When a drone's front arm is folded for the road, something on the deck must catch its tube and keep it from swinging out. The tube is 35 mm in diameter and lies level. Taking its axis as datum, the deck's top is 56 mm below, with two screw bosses for 3.5 mm screws at 65 and 77 mm inboard. The arm swings in level from outboard, and must go in and come out by hand, without a catch to work. A hold of about 50 N is wanted, without rattle. The place is wet with spray at times, and 40,000 are needed a year.

A snap-in jaw needs no moving parts, so I mould the whole hook in glass-filled nylon, which is springy enough to open and stiff enough to hold.

The jaw is 4 mm thick and 24 mm wide, with 0.2 mm of room round the tube. It is open on the outboard side. Its upper finger ends in a round bead, whose lowest point is 13.8 mm above the tube's axis. The tube's top is at 17.5 mm, so the arm lifts the finger about 3.7 mm on its way in. Once home, the bead still presses by 0.3 mm, to stop the rattle. For that it stands 0.7 mm into the bore: 0.4 mm takes up the room across the tube and 0.3 mm presses. A bead flush with the bore would leave the tube its 0.2 mm of room all round, free to rattle. I estimate a hold of about 55 N, to be tested.

A slanting strut, 4.2 mm thick, leads from the jaw down to a flat foot, and a thin gusset stiffens the corner between them. Apart from the gusset, the profile is the same right across, so it is moulded lying flat in a simple mould. The two screw holes run across the pull and are drilled afterwards, which saves a slide.

CAD program (build123d, mm):

```python
"""Stowage hook. The tube's axis is the z axis; x points outboard and y up."""

import math
from build123d import *

DRAFT = 1.0
PIN_DRAFT = 0.6
CLEAR = {3: 3.4, 4: 4.5, 5: 5.5, 6: 6.4, 2.9: 3.3, 3.5: 3.9, 4.2: 4.7}  # clearance holes
SIDE_PIN_X = 213
FRONT_Z = 590
REAR_Z = 466
ARM_D = 35
FRAME_Z = REAR_Z
DECK = 68
DECK_Z = FRAME_Z + DECK
HOOK_W = 24
HOOK_T = 4.5
HOOK_SCREWS = (136, 148)
JAW_R, JAW_T, JAW_TIP, JAW_BEAD, JAW_PRELOAD = ARM_D / 2 + 0.2, 4, 57, 5.4, 0.3
UP, DOWN = Vector(0, 0, 1), Vector(0, 0, -1)
X, Y = Vector(1, 0, 0), Vector(0, 1, 0)
FOOTED = (Align.CENTER, Align.CENTER, Align.MIN)
CUT = Mode.SUBTRACT


def lean(height, angle=DRAFT):
    return abs(height) * math.tan(math.radians(angle))


def plan(points):
    return [(p.X, p.Y) for p in points]


def outline(corners, inset=0, on=Plane.XY):
    """A face from corners (x, y, radius), anticlockwise, drawn in by inset."""
    points, turns = [Vector(c[0], c[1]) for c in corners], []
    for k, (p, c) in enumerate(zip(points, corners)):
        a, b = (p - points[k - 1]).normalized(), (points[(k + 1) % len(points)] - p).normalized()
        bend = math.atan2(a.cross(b).Z, a.dot(b))
        inward, half = UP.cross(a + b).normalized(), abs(bend) / 2
        p = p + inward * (inset / math.cos(half))
        r = max(c[2] - math.copysign(1, bend) * inset, 0.5) if len(c) > 2 and c[2] else 0
        turns.append((p - a * r * math.tan(half), p + inward * math.copysign(r / math.cos(half) - r, bend), p + b * r * math.tan(half), r))
    edges = []
    for turn, following in zip(turns, turns[1:] + turns[:1]):
        edges += [Edge.make_three_point_arc(*turn[:3])] if turn[3] else []
        edges.append(Edge.make_line(turn[2], following[0]))
    return on * Face(Wire(edges))


def tiers(corners, rows, on=Plane.XY, mode=Mode.ADD, ruled=True):
    """A loft through one outline at rows of (height, inset)."""
    return loft([outline(corners, inset, on.offset(z)) for z, inset in rows], ruled=ruled, mode=mode)


def turned(profile, on=Plane.XY, mode=Mode.ADD):
    """A revolve of (radius, height[, corner radius]) about the normal of a plane."""
    return revolve(outline(profile, on=Plane(on.origin, on.x_dir, -on.y_dir)), Axis(on.origin, on.z_dir), mode=mode)


def pegs(places, d, length, way=UP, draft=0.0, mode=Mode.ADD):
    """Bosses that start with diameter d and narrow by the draft."""
    with Locations(*[Plane(p, z_dir=way) for p in places]):
        if draft:
            return Cone(d / 2, d / 2 - lean(length, draft), length, align=FOOTED, mode=mode)
        return Cylinder(d / 2, length, align=FOOTED, mode=mode)


def holes(places, d, depth, way=DOWN, draft=0.0):
    pegs(places, d, depth, way, draft, CUT)


def arm_clip(strut, screws, size):
    """Lies in x and y about a folded arm, which lifts the upper jaw by about 3.7 as it goes in or out."""
    half, outer, drafted = HOOK_W / 2, JAW_R + JAW_T, [(-HOOK_W / 2, 0.15), (0, 0), (HOOK_W / 2, 0.15)]
    tip = X.rotate(Axis.Z, JAW_TIP)
    with BuildPart() as clip:
        tiers(strut, drafted)
        turned([(0, -half), (outer - 0.15, -half), (outer, 0), (outer - 0.15, half), (0, half)])
        tiers([(-1, 0), (2, -30), (30, -30), *plan([tip * 40])], [(z, -inset) for z, inset in drafted], mode=CUT)
        turned([(0, -half), (JAW_R + 0.15, -half), (JAW_R, 0), (JAW_R + 0.15, half), (0, half)], mode=CUT)
        for way in (UP, DOWN):  # the bead stands into the bore, and presses the tube against the far side
            pegs([tip * (ARM_D - JAW_R + JAW_BEAD / 2 - JAW_PRELOAD)], JAW_BEAD, half, way, PIN_DRAFT)
        if screws:
            holes(screws, size, HOOK_T, Y)
    return clip.part


HOOK_HOLES = [(x - SIDE_PIN_X, DECK_Z - FRONT_Z, 0) for x in HOOK_SCREWS]
HOOK_HEEL = HOOK_HOLES[0][0] - 6
drilled = True

heel, toe, foot = HOOK_HEEL, HOOK_HOLES[1][0] + 20, DECK_Z - FRONT_Z
with BuildPart() as hook:
    add(arm_clip([(heel, foot, 1), (toe, foot, 2), (-11.5, -15), (-14.5, -12), (toe - 1.7, foot + HOOK_T, 2), (heel, foot + HOOK_T, 1)], HOOK_HOLES * drilled, CLEAR[3.5]))
    tiers([(toe - 17, foot + 3), (toe, foot + 3), (-14, -14), (-18.7, -5)], [(-1.3, 0.1), (0, 0), (1.3, 0.1)])  # gusset

result = hook.part
```
